This blade cuts the joint in a grafting pruner: a tongue at least 8 mm long in one stem, a matching fork in the other, in stems of 6 to 11 mm. Owners replace it.

It lies on a sliding carrier. Datum: the middle of the carrier's shoulder, y along the stroke, z up from the bed. The shoulder is 1.5 mm high and pushes the blade with 300 N in a cut, and with up to 720 N on a stem too hard to cut. The bed is 26.4 mm wide and ends at y = 21.5. From y = 6.5 on it is open in the middle, 13 mm wide, to let the stem through. M2.5 screws stand at x = ±10, y = 5.3 and 18.3, with 1 mm strips under their heads. The cover arches over the middle, 15 mm wide, with its crown at z = 10.9.

At the end of the stroke a soft plastic anvil faces the blade at y = 23.3, near the crown's height. Play takes up 0.3 mm and the frame gives 0.1 mm per 100 N. The stem lies along z. Wet wood and sap. 50,000 a year, plus spares.

A strip bent to the joint's outline cuts tongue and fork with one edge, so the two match. I use O1 tool steel, 0.6 mm thick, blanked and formed soft, hardened to about 57 HRC, then ground and honed, since heat treatment would spoil a finished edge.

The ridge is 10.1 mm high inside, which gives a tongue of 8.5 mm in a 6 mm stem and 10 mm in an 11 mm one, and stays under the arch. Its walls lean at 82 degrees, so the tongue tapers from 4.7 to 3.1 mm and pushes home. In a 6 mm stem the prongs come out thin. The crest's 1.2 mm inner radius is twice the thickness, safe for bending.

The blade is 24.2 mm long. That overruns the anvil by 0.9 mm and leaves about 0.3 mm after play and give at 300 N.

The 30 degree bevel is on the outside only, so the edge lies on the tongue's own surface. Flat flanges on both sides rest against the shoulder. The screws pass through 2.9 mm holes and only hold the blade down and draw it back.

CAD program (OpenSCAD, mm):

```openscad
// Profile blade.

$fn = 96;

SHOULDER_Y = 6.5;
BLADE_SCREW_X = 10;
BLADE_SCREW_Y = 18.3;
BLADE_SCREW_PITCH = 13;
M25_CLEAR = 2.9;
BLADE_SCREWS = [for (x = [-BLADE_SCREW_X, BLADE_SCREW_X], y = [-1, 1]) [x, BLADE_SCREW_Y + y * BLADE_SCREW_PITCH / 2]];
BLADE_T = 0.6;
BLADE_HALF = 12.9;
BLADE_L = 24.2;
NOTCH_X = 8;
NOTCH_L = 2;
BLADE_BEVEL = 30;
BLADE_LAND = 0.02;
RIDGE_FLAT = 0.7;
RIDGE_R = 1.2;
RIDGE_WALL = 6;
FOOT_R = 3;
RIDGE_ANGLE = 82;
RIDGE_H = (RIDGE_R + FOOT_R + BLADE_T) * (1 - cos(RIDGE_ANGLE)) + RIDGE_WALL * sin(RIDGE_ANGLE);
ARC_STEPS = ceil($fn / 4);

function reversed(points) = [for (i = [len(points) - 1 : -1 : 0]) points[i]];

// The points of the blade's bent line from flange to flange, at the distance out from its hollow side.
function blade_line(out) =
    let (
        crest_r = RIDGE_R + out,
        foot_r = FOOT_R + BLADE_T - out,
        crest_x = RIDGE_FLAT / 2,
        crest_z = RIDGE_H - RIDGE_R,
        foot_x = crest_x + (crest_r + foot_r) * sin(RIDGE_ANGLE) + RIDGE_WALL * cos(RIDGE_ANGLE),
        foot_z = out + foot_r,
        half = [
            for (i = [0 : ARC_STEPS])
                let (a = RIDGE_ANGLE * i / ARC_STEPS)
                [crest_x + crest_r * sin(a), crest_z + crest_r * cos(a)],
            for (i = [ARC_STEPS : -1 : 0])
                let (a = RIDGE_ANGLE * i / ARC_STEPS)
                [foot_x - foot_r * sin(a), foot_z - foot_r * cos(a)],
            [BLADE_HALF, out]
        ]
    )
    concat([for (p = reversed(half)) [-p[0], p[1]]], half);

function blade_section(inner, outer) = concat(blade_line(inner), reversed(blade_line(outer)));

// A solid through sections of equally many points, each given as [y, points].
module skin(sections) {
    n = len(sections[0][1]);
    last = len(sections) - 1;
    polyhedron(
        points = [for (s = sections, p = s[1]) [p[0], s[0], p[1]]],
        faces = concat(
            [[for (i = [n - 1 : -1 : 0]) i]],
            [for (k = [0 : last - 1], i = [0 : n - 1])
                let (j = (i + 1) % n)
                [k * n + i, k * n + j, (k + 1) * n + j, (k + 1) * n + i]],
            [[for (i = [0 : n - 1]) last * n + i]]
        ),
        convexity = 6
    );
}

module profile_blade() {
    ground = BLADE_T - BLADE_LAND;
    difference() {
        // the bevel runs on from the ridge's flat along the whole tangent outside edge
        skin([
            [0, blade_section(0, BLADE_T)],
            [BLADE_L - ground / tan(BLADE_BEVEL), blade_section(0, BLADE_T)],
            [BLADE_L, blade_section(0, BLADE_LAND)]
        ]);

        // notches
        for (x = [BLADE_HALF, -BLADE_HALF])
            translate([x, BLADE_L, 0])
                cube([2 * (BLADE_HALF - NOTCH_X), 2 * NOTCH_L, 4 * BLADE_T], center = true);

        // holes
        for (p = BLADE_SCREWS)
            translate([p[0], p[1] - SHOULDER_Y, 0])
                cylinder(d = M25_CLEAR, h = 4 * BLADE_T, center = true);
    }
}

profile_blade();
```
